This cover closes the top of an outdoor drone over its battery, radio and satellite receiver. Heights are from the deck it stands on. Plan positions are from the centre, nose at -y, in mm.

1. The rim follows the hull, symmetrical about both axes, with corners at (52, 162), (71, 129), (110, 108), (117, 52), (122, 33) and (147, 20).
2. It presses a 3 mm foam gasket on the deck down to 2 mm.
3. Four M3 threaded pillars, 13 high, stand at (±105, ±44).
4. It clears a pack 90 x 210, whose straps reach 40 high, the pack's plug and leads, 32 high as far as y = 130, a radio 24 x 64 and 13 high at (68, 57), and a receiver of 28 diameter at (0, -123), from 30 to 44 high. The receiver must see the sky by radio.
5. Nothing may stand higher than 76.
6. Rain, sun, rotor wash, -10 to +40 °C.
7. 300 a year.

The receiver rules out metal, and sun and rain point to ASA. For 300 large, thin shells a year I thermoform the sheet over one tool, trim it along the rim and then drill four holes. That asks for one wall throughout, easy corners and sides that lean in, so the shape is a low skirt, a dome and a boss. Where these meet, a sharp crease would thin the sheet and let cracks start, so each needs a radius of at least 3 mm outside. The tool has the shape of the cover's inside, and every crease is a valley in it, so I have it finished with a 10 mm ball cutter and none smaller. That leaves 5 mm in each valley and 5 - 1.6 = 3.4 mm on the sheet's outside, which still leaves the pillars their flat. The program draws the creases sharp, and the cutter rounds them.

The wall is about 1.6 mm. The dome's flat top is 47.5 mm above the deck, which leaves about 6 mm over the straps. Only the nose rises further, in a boss over the receiver that peaks at about 74.5 mm. The rim stands 2 mm above the deck, so it squeezes the gasket by a third. The skirt's flat rests on the pillars at 13 mm, and they stop the screws from crushing the foam any further. The holes are 3.4 mm, for M3.

CAD program (build123d, mm):

```python
"""Canopy. Heights here are from the ground: the deck that it stands on is at SEAM_Z, 523.5, and DECK_Z is the top of the skirt's flat."""

import functools
import math
from bisect import bisect
from itertools import accumulate
from build123d import *

ARM_Z = 506  # the axes of the drone's arms
M3_CLEAR = 3.4
BRACKET = 32
PLATE_T = 1.5
UPPER_Z = ARM_Z + BRACKET / 2
SEAM_Z = UPPER_Z + PLATE_T
HULL_BLEND = 5
SEAM_QUARTER = [(52, -162), (71, -129), (110, -108), (117, -52), (122, -33), (147, -20)]
CANOPY_WALL, CANOPY_Z, DECK_GAP = 1.6, SEAM_Z + 2, 13
DECK_T = 1.8  # the flat of the skirt is drawn less than the dome
DECK_Z = SEAM_Z + DECK_GAP + DECK_T
SKIRT_QUARTER = [(50, -140)] + SEAM_QUARTER[2:]
DOME_ROWS = [(CANOPY_Z, [SEAM_QUARTER[0], (84, -106), (96, -40)]), (542, [(50, -160), (82, -105), (94, -40)]), (567, [(38, -116), (62, -92), (72, -50)]), (571, [(28, -100), (48, -82), (56, -46)])]
BOSS_HALF = [(13, -138), (40, -94), (38, -56), (20, -42)]
BOSS_RAKE, BOSS_RAKE_Y = 8, -92  # its top rises toward the tail
BOSS_ROWS = [(544, -18), (553, -16), (559, -8), (567, -3.2), (585, 1), (591, 7), (593, 14)]  # height, inset
CANOPY_SCREWS = [(x, y) for x in (-105, 105) for y in (-44, 44)]


def ring_of(quarter):
    """The whole outline, anticlockwise, from the corners of its front right quarter."""
    right = quarter + [(x, -y) for x, y in reversed(quarter)]
    return right + [(-x, -y) for x, y in right]


def inset(outline, by):
    """The outline with every side moved inward."""
    moved = []
    for before, corner, after in zip(outline[-1:] + outline, outline, outline[1:] + outline[:1]):
        one, two = (Vector(p[1] - q[1], q[0] - p[0]).normalized() for p, q in ((before, corner), (corner, after)))
        shift = (one + two) * (by / (1 + one.dot(two)))
        moved.append((corner[0] + shift.X, corner[1] + shift.Y))
    return moved


def blended(outline, z, blend):
    """The outline as a face at height z, each corner blended over that length."""
    corners = [Vector(x, y, z) for x, y in outline]
    ends = [[corner + (far - corner) * min(blend / (far - corner).length, 0.4) for far in (before, after)]
            for before, corner, after in zip(corners[-1:] + corners, corners, corners[1:] + corners[:1])]
    edges = []
    for corner, (start, end), (onward, _) in zip(corners, ends, ends[1:] + ends[:1]):
        edges += [Edge.make_bezier(start, corner, end), Edge.make_line(end, onward)]
    return Face(Wire(edges))


def eased(rows, blend, ease):
    """Sections for a smooth loft: flat between the rows (z, outline), rounded over ease at each of them."""
    rings = [[Vector(x, y, z) for x, y in outline] for z, outline in rows]
    runs = [0, *accumulate(sum((q - p).length for p, q in zip(a, b)) / len(a) for a, b in zip(rings, rings[1:]))]

    def ring_at(run):
        k = min(max(bisect(runs, run) - 1, 0), len(rings) - 2)
        return [p + (q - p) * ((run - runs[k]) / (runs[k + 1] - runs[k])) for p, q in zip(rings[k], rings[k + 1])]

    count, sections = math.ceil(runs[-1] / ease * 1.3), []
    for i in range(count + 1):
        near = [ring_at(runs[-1] * i / count + ease * share) for share in (-1, -0.5, 0, 0.5, 1)]
        ring = [sum(points, Vector()) / len(near) for points in zip(*near)]
        sections.append(blended([(p.X, p.Y) for p in ring], ring[0].Z, blend))
    return sections


@functools.cache
def canopy_body(wall=0):
    """Skirt, dome and antenna boss, running on below the rim; with a wall, the room under them."""
    def rows(levels, shares):
        return [(z - wall * down, inset(outline, wall * inward)) for (z, outline), (inward, down) in zip(levels, shares)]

    skirt, dome = ring_of(SKIRT_QUARTER), [(z, ring_of(quarter)) for z, quarter in DOME_ROWS]
    boss = BOSS_HALF + [(-x, y) for x, y in reversed(BOSS_HALF)]
    skirt_rows = rows([(CANOPY_Z - 6, inset(skirt, -0.5)), (DECK_Z - 1.2, inset(skirt, 0.8)), (DECK_Z, inset(skirt, 6))], [(1, 0), (0.7, 0.55), (0.4, DECK_T / CANOPY_WALL)])
    dome_rows = rows([(CANOPY_Z - 7, inset(dome[0][1], -0.8)), *dome[1:]], [(1, 0), (0.7, 0.6), (0.5, 0.9), (0.2, 1)])
    boss_rows = rows([(z, inset(boss, by)) for z, by in BOSS_ROWS], [(1, 0.2), (0.8, 0.6), (0.75, 0.7), (0.95, 0.4), (0.9, 0.6), (0.4, 0.9), (0.2, 1)])
    # The creases between the three are drawn sharp; the 10 mm ball cutter that finishes the forming tool rounds them, 5 inside and 3.4 outside.
    with BuildPart() as body:
        loft(eased(dome_rows, HULL_BLEND + 2, 3))
        loft(eased(skirt_rows, HULL_BLEND, 2))
        loft([section.rotate(Axis((0, BOSS_RAKE_Y, section.center().Z), (1, 0, 0)), BOSS_RAKE) for section in eased(boss_rows, 14, 4)])
    return body.part


with BuildPart() as canopy:
    add(canopy_body())
    split(bisect_by=Plane.XY.offset(CANOPY_Z))
    add(canopy_body(CANOPY_WALL), mode=Mode.SUBTRACT)
    with Locations(*[(x, y, DECK_Z) for x, y in CANOPY_SCREWS]):
        Cylinder(M3_CLEAR / 2, 8, mode=Mode.SUBTRACT)

result = canopy.part
```
